Chilled blood travels in a drone's cargo box, and each long side of the box needs insulation that also cushions the load.
- The wall inside is vertical, 107 mm from the middle plane, down to 123 mm below the box's top. From there it curves inward at 117 mm radius. This is a frame, which takes the glue on a border 7 to 20 mm wide; the panel in its window lies 1.5 mm further out.
- Upper limit: ribs 11 mm below the top.
- Below, it meets a flat floor lining whose edge is 54 mm from the middle plane.
- Lengthwise, 364 mm are free between the end lining and the flange of the box's mouth, whose inner edge is 98 mm from the middle plane. The plug on the closed lid passes through the flange and reaches 1 mm beyond it; its sides are 97 mm from the middle plane.
- At least 190 mm must stay free between the two sides.
- Heat through one side: at most 8 W at a difference of 20 °C.
- No cold gaps at the joints.
- 80 a year, bonded in by hand.

Heat sets the thickness. The side covers about 0.08 m², and foam of 0.04 W/m K passes 0.04 / 0.010 × 0.08 × 20 = 6.4 W at 10 mm. Two such sides leave 194 mm between them.

The foam is cut flat by laser and bent hot to the wall's curve. It then keeps its shape, and the glue does not have to hold a sheet that wants to straighten.

It is 366 mm long, 2 mm more than the room between flange and end lining, so that both press on it. At 364 mm it would have nothing to squeeze, and 1 mm more could be lost where the foam is cut 0.5 mm short and the box comes out 1 mm long; 2 mm leave at least 0.5 mm. The closing lid does not press on it: the plug slides in between the two sides, laps them by 1 mm and at best touches them. The side alone can't be sure to shut that joint, so the plug's designer is asked for a strip of soft foam along each side of the plug, 10 mm wide and 2 mm thick, 1 mm back from its face, to fill the 1 mm between plug and flange. The curved part runs through 54°, which brings its inner edge to 53 mm from the middle plane, 1 mm into the floor lining. Behind that edge the square-cut end slopes away and leaves a closed wedge of air, up to 5 mm wide at the wall, which insulates about as well as the foam. The straight part goes right up to the ribs, so the roof's lining can fit between the two sides.

CAD program (FreeCAD, mm):

```python
"""Side liner."""

import math
import FreeCAD as App
import Part
from FreeCAD import Vector

BOX_X = 196
BOX_Y = 110
BOX_WALL = 3
BOX_R, BOX_KNEE = 120, 123  # the sides curve in below the knee
BOX_MOUTH = -183
PANEL_TOP = 12
PANEL_TURN = 47
LINER_T = 10
LINER_TURN = 54
ROOF_RIB = 8
LID_SKIN = 2
LINER_FROM, LINER_TO, LINER_TOP = BOX_MOUTH + BOX_WALL, BOX_X - LID_SKIN - LINER_T, BOX_WALL + ROOF_RIB
LINER_L = LINER_TO - LINER_FROM
LINER_OVER = 2  # longer than its room, so that flange and end lining press on it


def polar(r, angle, side=0):
    """The point r along the given direction and side to its left."""
    c, s = math.cos(math.radians(angle)), math.sin(math.radians(angle))
    return r * c - side * s, r * s + side * c


def side_strip(side, outer, inner, less=0, top=PANEL_TOP, turn=PANEL_TURN):
    """A strip of the box's curved side between two insets, from top to turn degrees past the knee, shortened at both edges by less."""
    turn -= math.degrees(less / BOX_R)
    curves = []
    ends = []
    for inset in (outer, inner):
        arc = [Vector(0, side * (BOX_Y - BOX_R + u), v - BOX_KNEE) for u, v in (polar(BOX_R - inset, -a) for a in (0, turn / 2, turn))]
        ends.append((Vector(0, arc[0].y, -top - less), arc[-1]))
        curves.append([Part.LineSegment(ends[-1][0], arc[0]).toShape(), Part.Arc(*arc).toShape()])
    top_edge, low_edge = [Part.LineSegment(a, b).toShape() for a, b in zip(*ends)]
    return Part.Face(Part.Wire(curves[0] + [low_edge] + curves[1][::-1] + [top_edge]))


length = LINER_L + LINER_OVER
strip = side_strip(-1, BOX_WALL, BOX_WALL + LINER_T, top=LINER_TOP, turn=LINER_TURN)
strip.translate(Vector(-length / 2, 0, 0))

result = strip.extrude(Vector(length, 0, 0))
Part.show(result)
```
